Design the hood over a small indoor robot's right drive wheel, with distances taken from the floor midway between the wheels. The tyre, 72 mm across and 17 wide, runs 117.5 mm out on an arm 86 to 106 mm out, which swings down by 25.6° about a 4 mm pin (78 to 113 mm out, 66 ahead, 21 up) and needs an upper stop over the axle, against its flat top 62 mm up, for 63 N; a 28 mm motor sticks inboard from the arm, 44 mm ahead and 46 up. A 7 mm tension spring, fitted last from above, hooks on to the arm 48 mm ahead and pulls forward with 18 N on this part 87 mm out, 31 behind and 67 up, a plate closes the underside 7 mm up with 2.9 mm tapping screws, in cups 9.3 mm across that rise to 9.8 mm up, at 74.5 out and 22 behind, 136.5 out and 26 behind, and 96 out and 82.5 ahead, and the robot's cover bears on the roof 76 mm up; 2,000 a year.

Arm, pin and wheel all enter from below, so this is an ABS box moulded open downward, with 2 mm walls. In plan it is 31 mm wide beside the arm and 51 mm at the wheel.

The pin's seats are slots open at the foot: the arm goes in with its pin already fitted, and the plate underneath keeps it there. Two ribs, 2 mm thick and 14 mm long, hang from the roof over the axle as the stop. At 63 N they see about 1 MPa, and because they stand over the axle, the pin mainly has to hold the arm against tilting sideways.

The spring drops through a roof slot 7.6 mm wide on to a hook that reaches forward from the rear wall. The hook's arm is 4 × 4.5 mm, and 18 N acting 3.75 mm above its middle bends it with 5 MPa. A notch in the inner wall lets the motor swing; its sides lean by 3° so the mould halves can shut there.

The part in build123d (millimetres):

```python
"""Right wheel housing."""

import math
from build123d import *

DRAFT = 0.6
LEAN = math.tan(math.radians(DRAFT))
ROOT = 1
SHUT_OFF = 3
PILOT = 2.3
FLOOR_Z = 7
CUP_Z = 9.8
WHEEL_D = 72
AXLE_Z = WHEEL_D / 2
ARM_X = 86
ARM_WALL = 2
PIVOT, MOTOR, HORN = (-66, -15), (-44, 10), (-48, 31)  # from the axle, rearward and up
PIVOT_PIN = 4
ARM_ROUNDS = [(*PIVOT, 6), (0, 0, 23), (8, 16, 10), (*MOTOR, 16)]  # the arm's outline is a band round these
BOX_X, BOX_Y, NOSE, BOX_Z = (80, 131), (-41.5, 43), (111.4, -77), 76
BOX_SCREWS = [(74.5, 22), (136.5, 26), (96, -82.5)]
MOTOR_BAY = (36, -62, -20)
SPRING_X, SPRING_END = ARM_X + ARM_WALL / 2, (31, 67)
HOOK_ARM = (SPRING_END[1] - 6, SPRING_END[1] - 1.5)  # underside and top of the arm that carries the housing's hook
SPRING_WAY = 7.6
CUT, KEEP = Mode.SUBTRACT, Mode.INTERSECT


def drawn(sketch, z0, z1, draft=DRAFT):
    """The sketch as a solid from z0 to z1 that narrows on its way by the draft."""
    solids = []
    for face in sketch.faces():
        solid = Solid.extrude(face.moved(Pos(0, 0, z0)), (0, 0, z1 - z0))
        if draft:
            walls = [f for f in solid.faces() if abs(f.normal_at().Z) < 0.01]
            solid = solid.draft(walls, Plane((0, 0, z0), z_dir=(0, 0, z1 - z0)), draft)
        solids.append(solid)
    return solids[0] if len(solids) == 1 else Compound(solids)


def pad(sketch, z0, z1, draft=DRAFT, mode=Mode.ADD):
    add(drawn(sketch, z0, z1, draft), mode=mode)


def oblong(x0, x1, y0, y1, r=0):
    with BuildSketch() as sketch:
        with Locations(((x0 + x1) / 2, (y0 + y1) / 2)):
            RectangleRounded(abs(x1 - x0), abs(y1 - y0), r) if r else Rectangle(abs(x1 - x0), abs(y1 - y0))
    return sketch.sketch


def figure(corners, r=0):
    with BuildSketch() as sketch:
        with BuildLine():
            Polyline(*corners, close=True)
        make_face()
        if r:
            fillet(sketch.vertices(), r)
    return sketch.sketch


def block(x0, x1, y0, y1, z0, z1, r=0, draft=DRAFT, mode=Mode.ADD):
    pad(oblong(x0, x1, y0, y1, r), z0, z1, draft, mode)


def brick(x0, x1, y0, y1, z0, z1, r=0, mode=Mode.ADD):
    block(x0, x1, y0, y1, z0, z1, r, 0, mode)


def spun(profile):
    """A solid turned about z from corners (r, z); a corner of four numbers is an arc through the first two to the last two."""
    with BuildSketch(Plane.XZ) as section:
        with BuildLine():
            for last, corner in zip(profile, profile[1:] + profile[:1]):
                ThreePointArc(last[-2:], corner[:2], corner[2:]) if len(corner) == 4 else Line(last[-2:], corner)
        make_face()
    return Solid.revolve(section.sketch.face(), 360, Axis.Z).rotate(Axis.Z, 90)


def turned(profile, mode=Mode.ADD):
    add(spun(profile), mode=mode)


def boss(d, z0, z1, draft=DRAFT, mode=Mode.ADD):
    """A round boss or cored hole, d across at z1 and wider by the draft at z0, where it starts."""
    turned([(0, z0), (d / 2 + abs(z1 - z0) * math.tan(math.radians(draft)), z0), (d / 2, z1), (0, z1)], mode)


def disc(d, z0, z1, mode=Mode.ADD):
    boss(d, z0, z1, 0, mode)


def bore(d, z0, z1):
    disc(d, z0, z1, CUT)


def pilot(d, mouth, floor, lead=0.4, mode=CUT):
    """A straight hole with a lead-in at its mouth."""
    turned([(0, mouth), (d / 2 + lead, mouth), (d / 2, mouth + math.copysign(lead, floor - mouth)), (d / 2, floor), (0, floor)], mode)


def inside_corners(part, least=49):
    """The edges at which two faces meet in an inside corner that turns by so many degrees at least."""
    normals, corners = {}, ShapeList()
    for face in part.faces():
        for edge in face.edges():
            normal = face.normal_at(edge @ 0.5)
            if edge in normals and normal.cross(normals[edge]).dot(edge % 0.5) < -math.sin(math.radians(least)):
                corners.append(edge)
            normals[edge] = normal
    return corners


def cup_seat():
    """A boss that takes one of the plate's cups and its screw from below."""
    boss(13, FLOOR_Z, CUP_Z + 2)
    boss(6.4, CUP_Z + 2, CUP_Z + 10)
    bore(9.9, FLOOR_Z, CUP_Z)
    pilot(PILOT, CUP_Z, CUP_Z + 8.5)


def heading(a, b):
    return math.degrees(math.atan2(b[1] - a[1], b[0] - a[0]))


def band(rounds, inset=0):
    """The outline of a band round circles (x, y, r) that are listed anticlockwise."""
    rounds = [(x, y, r - inset) for x, y, r in rounds]
    normals = [math.radians(heading(a, b)) - math.acos((a[2] - b[2]) / math.dist(a[:2], b[:2])) for a, b in zip(rounds, rounds[1:] + rounds[:1])]
    on = lambda c, a: (c[0] + c[2] * math.cos(a), c[1] + c[2] * math.sin(a))
    with BuildSketch() as outline:
        with BuildLine():
            for k, c in enumerate(rounds):
                a, b = normals[k - 1], normals[k]
                ThreePointArc(on(c, a), on(c, a + (b - a) % (2 * math.pi) / 2), on(c, b))
                Line(on(c, b), on(rounds[(k + 1) % len(rounds)], b))
        make_face()
    return outline.sketch


def box_plan(inset):
    (x0, x1), (y0, y1) = BOX_X, BOX_Y
    return figure([(x0 + inset, NOSE[1] + inset), (NOSE[0] - inset, NOSE[1] + inset), (NOSE[0] - inset, y0 + inset), (x1 - inset, y0 + inset), (x1 - inset, y1 - inset), (x0 + inset, y1 - inset)], 3 - inset / 2)


PIVOT_AT = (PIVOT[0], AXLE_Z + PIVOT[1])
PIVOT_X = (BOX_X[0] - 2, BOX_X[0] + 33)


def motor_notch():
    """The motor swings in this notch of the housing's inner wall."""
    (_, front, rear), top = MOTOR_BAY, 62
    lean = top * math.tan(math.radians(SHUT_OFF))
    with BuildPart() as notch:
        with BuildSketch(Plane.YZ.offset(BOX_X[0] - 4)):
            add(figure([(front + 0.8, 0), (rear + 1.8, 0), (rear + 1.8 - lean, top), (front + 0.8 + lean, top)], 4))
        extrude(amount=8)
    return notch.part


def hook_window():
    """The room over the spring's hook."""
    with BuildPart() as window:
        block(SPRING_X - 3.4, SPRING_X + 3.4, SPRING_END[0] - 1.5, BOX_Y[1], BOX_Z, HOOK_ARM[1], draft=SHUT_OFF)
        block(*BOX_X, 0, BOX_Y[1] - 2.2, BOX_Z, HOOK_ARM[1], mode=KEEP)
    return window.part


def make_left_wheel_housing():
    (y, z), (hook_y, hook_z), x = PIVOT_AT, SPRING_END, SPRING_X
    with BuildPart() as housing:
        pad(box_plan(0), FLOOR_Z, BOX_Z)
        block(PIVOT_X[0] - 2.2, PIVOT_X[1] + 2.4, y - 4.2, y + 4.2, FLOOR_Z, z + 4.2, r=1.5)
        with Locations(*BOX_SCREWS):
            cup_seat()
        pad(box_plan(2), FLOOR_Z, BOX_Z - 2, mode=CUT)
        for w in (9, 17):  # the arm's upper stop
            block(ARM_X + w - 1, ARM_X + w + 1, -6, 8, BOX_Z - 2, AXLE_Z + ARM_ROUNDS[2][1] + ARM_ROUNDS[2][2] - (w - 2.9) * LEAN)
        fillet(inside_corners(housing.part).group_by(Axis.Z)[-1], ROOT)
        with BuildSketch(Plane.YZ.offset(PIVOT_X[0] - 0.2)):  # the pivot pin's seats
            add(band([(y, z, PIVOT_PIN / 2 + 0.01), (y, 0, PIVOT_PIN / 2 + 0.25)]))
        extrude(amount=PIVOT_X[1] - PIVOT_X[0] + 0.4, mode=CUT)
        add(motor_notch(), mode=CUT)
        add(hook_window(), mode=CUT)
        brick(x - SPRING_WAY / 2, x + SPRING_WAY / 2, HORN[0] - 6, hook_y + 6, BOX_Z - 2 - ROOT, BOX_Z, r=2, mode=CUT)
        brick(x - 2, x + 2, hook_y, BOX_Y[1] - 1.5, *HOOK_ARM)
        block(x - 2, x + 2, hook_y, hook_y + 3, HOOK_ARM[1], hook_z + 3.5, r=0.6)
    return housing.part


shape = make_left_wheel_housing()

result = shape.mirror(Plane.YZ)
```
